A small filming quadcopter needs the flat plate that joins its four motors to everything else. Sizes in mm from the point midway between the four motors, x right, y forward.

- Motors hang below at (±40, ±37), each on four M2 screws on a 9 mm circle. The first screw lies 21° clockwise from x at front right and rear left, and 21° anticlockwise at the others. A 4 mm shaft clip turns at each centre.
- M2 screws pass at (±18.03, 0), (0, ±18.03), (±39, 0), (0, -27), (0, -60.5), (±21.3, -66.3) and (±10.3, 34.3).
- Damper necks, 3.2 mm, sit at (±28.5, 69) and (0, 34).
- Reach from above: a 10.2 x 5.2 plug at y -52, a capacitor from y -46.5 to -34, a 9 mm wide socket at y 25.
- The 63.5 mm propellers below draw air past the plate.
- Each motor lifts 2.5 N.
- Dry use, low mass and price; 500 a year.

Every interface is a hole or opening square to one plane, so this is a flat plate, milled from 2.5 mm phenolic laminate. Carbon would be stronger but dearer.

The outline is 93.7 x 142.7 mm, just enough to reach the motors, front dampers and rear screws. Large bays leave narrow arms, which saves mass and lets air through to the propellers. The front inner arms are 4.3 mm wide. If one carried a motor alone, 2.5 N at 25 mm gives 62.5 x 6 / (4.3 x 2.5²) = 14 MPa, far below the laminate's roughly 100 MPa.

A 19 mm spine runs down the middle. Its three windows are 12.8 mm wide, so the plug, capacitor and socket can be reached from above. M2 screws get 2.2 mm holes, and each motor centre a 5 mm hole, 0.5 mm clear of the turning clip. Bay corners are rounded for the cutter and to spread stress.

The part in CadQuery (millimetres):

```python
"""Main plate."""

import math
import cadquery as cq

M2_CLEAR = 2.2
MOTOR_X, MOTOR_Y = 40, 37
MOTOR_PCD, MOTOR_CLOCK = 9, 21  # 4 x M2 on the 9 mm circle of 14xx motors
STACK = 25.5  # 25.5 x 25.5 pattern of controller and video unit, turned 45 degrees
STACK_R = STACK / math.sqrt(2)
WAIST_X, MID_POST_Y, TAIL_POST_Y, TAIL_Y = 39, -27, -60.5, -64
SEAT_X, SEAT_Y = 21.3, -66.3
ARCH_X, ARCH_Y = 10.3, 34.3
DAMPER_X, DAMPER_Y = 28.5, 69
DAMPER_REAR_Y = 34  # third damper, behind the other two
PLUG_Y = -52
STACK_AT = [(STACK_R, 0), (-STACK_R, 0), (0, STACK_R), (0, -STACK_R)]
WAIST_AT = [(WAIST_X, 0), (-WAIST_X, 0)]
POSTS_AT = [(0, MID_POST_Y), (0, TAIL_POST_Y)]
DAMPERS_AT = [(DAMPER_X, DAMPER_Y), (-DAMPER_X, DAMPER_Y), (0, DAMPER_REAR_Y)]
PLATE_T, SHAFT_ROOM_D, SPINE_X, CROSS_Y, ARM_X = 2.5, 5, 9.5, 4, 44
PLATE_EDGE = [(15, TAIL_Y, 1.5), (18, -70, 2), (25, -70, 3), (42, -45, 10), (47, -34, 6), (ARM_X, -5, 10), (ARM_X, 5, 10),
              (47, 35, 8), (42.5, 44.5, 10), (31.3, 72.7, 2.5), (25.2, 72.7, 2.5), (25.2, 46.3, 2), (14, 38, 2)]
PLATE_REAR_BAY = [(SPINE_X, -53, 3), (17.5, -61.3, 2), (25.3, -61.3, 1.5), (37.8, -44, 1.5), (32.2, -39.6, 2), (35.4, -34.8, 1.5),
                  (36, -30.5, 2), (41.2, -29.8, 2), (37.2, -CROSS_Y, 1.5), (12.3, -CROSS_Y, 1.5), (12.3, -18.5, 1.5), (SPINE_X, -21.8, 1.5)]
PLATE_FRONT_BAY = [(12.3, CROSS_Y, 1.5), (37.2, CROSS_Y, 1.5), (41, 25.5, 3), (39.8, 29.8, 1.5), (36, 30.5, 2), (35.2, 34.5, 1.5),
                   (29, 40, 2), (24, 40, 2), (SPINE_X, 29, 2), (SPINE_X, 19, 1.5), (12.3, 15.5, 1.5)]
PLATE_TRUSS_BAY = [(28, 45, 2), (32.2, 41.5, 1.5), (38.3, 43, 1.5), (30.7, 64, 1.2), (28, 64, 1.2)]
PLATE_STACK_BAY = [(3, -15, 1.2), (4.6, -17.2, 1.2), (8.3, -17.2, 2), (8.3, 12, 2), (5, 15.2, 2)]
WINDOW_W, WINDOW_R = 12.8, 2
PLATE_WINDOWS = [(PLUG_Y, 7.2), (-38.5, 16.5), (25, 8)]  # middle and length: battery plug, capacitor, signal socket
DAMPER_NECK = 3.2
ROTORS = [("rear right", 1, -1, -1, 99), ("front right", 1, 1, 1, 275), ("rear left", -1, -1, 1, 98), ("front left", -1, 1, -1, 26)]


def rounded(corners):
    """A closed outline through corners (x, y, radius), made of lines and arcs."""
    turns = []
    for before, here, after in zip([corners[-1], *corners], corners, [*corners[1:], corners[0]]):
        at, radius = cq.Vector(*here[:2]), here[2]
        back, on = (cq.Vector(*before[:2]) - at).normalized(), (cq.Vector(*after[:2]) - at).normalized()
        half = math.acos(back.dot(on)) / 2
        leg, rise = radius / math.tan(half), radius / math.sin(half) - radius
        turns.append((at + back * leg, at + (back + on).normalized() * rise, at + on * leg))
    start = turns[-1][2]
    outline = cq.Workplane("XY").moveTo(start.x, start.y)
    for first, middle, last in turns:
        outline = outline.lineTo(first.x, first.y).threePointArc((middle.x, middle.y), (last.x, last.y))
    return outline.close()


def to_port(corners):
    return [(-x, *rest) for x, *rest in reversed(corners)]


def both(corners):
    return [*corners, *to_port(corners)]


plate = rounded(both(PLATE_EDGE)).extrude(PLATE_T)
for bay in (PLATE_REAR_BAY, PLATE_FRONT_BAY, PLATE_TRUSS_BAY):
    plate = plate.cut(rounded(bay).extrude(PLATE_T)).cut(rounded(to_port(bay)).extrude(PLATE_T))
plate = plate.cut(rounded(both(PLATE_STACK_BAY)).extrude(PLATE_T))
for y, length in PLATE_WINDOWS:
    window = cq.Workplane("XY", origin=(0, y, 0)).rect(WINDOW_W, length).extrude(PLATE_T).edges("|Z").fillet(WINDOW_R)
    plate = plate.cut(window)

for _, side, end, *_ in ROTORS:
    seat = (side * MOTOR_X, end * MOTOR_Y, 0)
    plate = (
        plate.faces(">Z").workplane(origin=seat).hole(SHAFT_ROOM_D)
        .faces(">Z").workplane(origin=seat)
        .polarArray(MOTOR_PCD / 2, -side * end * MOTOR_CLOCK, 360, 4).hole(M2_CLEAR)
    )

plate = (
    plate.faces(">Z").workplane(origin=(0, 0, 0))
    .pushPoints([*STACK_AT, *WAIST_AT, *POSTS_AT, *both([(SEAT_X, SEAT_Y), (ARCH_X, ARCH_Y)])])
    .hole(M2_CLEAR)
    .faces(">Z").workplane(origin=(0, 0, 0))
    .pushPoints(DAMPERS_AT)
    .hole(DAMPER_NECK)
)

result = plate
```
